- Holds two bare thermocouple wires apart, and off the steel wall of the port that they run through.
- The port's bore is 16 mm; the disc is pushed in with the wires already fitted.
- Wires: 1.3 mm across, 3.95 mm either side of the centre.
- Each wire is flattened to 1.7 mm wide just before and behind the disc, after threading, so that it cannot slide.
- Up to 500 V between wire and port.
- Ultra-high vacuum, bakes at 450 °C, no load beyond the wires' weight.
- 2,000 a year.

Bare wires at 450 °C in vacuum rule out plastics, so the disc is alumina. A flat plate with straight holes can be pressed in one die and fired with no grinding, provided the fits allow for shrinkage.

At 15.6 mm the disc has 0.2 mm a side in the port. A 1% error in firing changes the diameter by 0.16 mm, and it still passes. The holes are 1.4 mm, 0.1 mm over the wire and 0.3 mm under its flattened parts, which therefore hold the disc.

From a wire's hole to the rim there is 3.15 mm of ceramic. The disc is 1 mm thick, with 0.1 mm chamfers on its edges.

There are six holes in two rows of three, and the wires use the middle pair. The outer holes keep 1.5 mm of ceramic to the rim.

The part in OpenSCAD (millimetres):

```openscad
// Spacer disc.

$fn = 96;

PITCH = 7.9;
DISC_D = 15.6;
DISC_T = 1;
DISC_HOLE = 1.4;
CHAMFER = 0.1;
eps = 0.01;

module disc() {
    difference() {
        rotate_extrude()
            polygon([
                [0, 0],
                [DISC_D / 2 - CHAMFER, 0],
                [DISC_D / 2, CHAMFER],
                [DISC_D / 2, DISC_T - CHAMFER],
                [DISC_D / 2 - CHAMFER, DISC_T],
                [0, DISC_T]
            ]);
        for (x = [-1, 0, 1], y = [-1, 1])  // the wires take the middle pair
            translate([x * PITCH / 2, y * PITCH / 2, -eps])
                cylinder(d = DISC_HOLE, h = DISC_T + 2 * eps);
    }
}

disc();
```
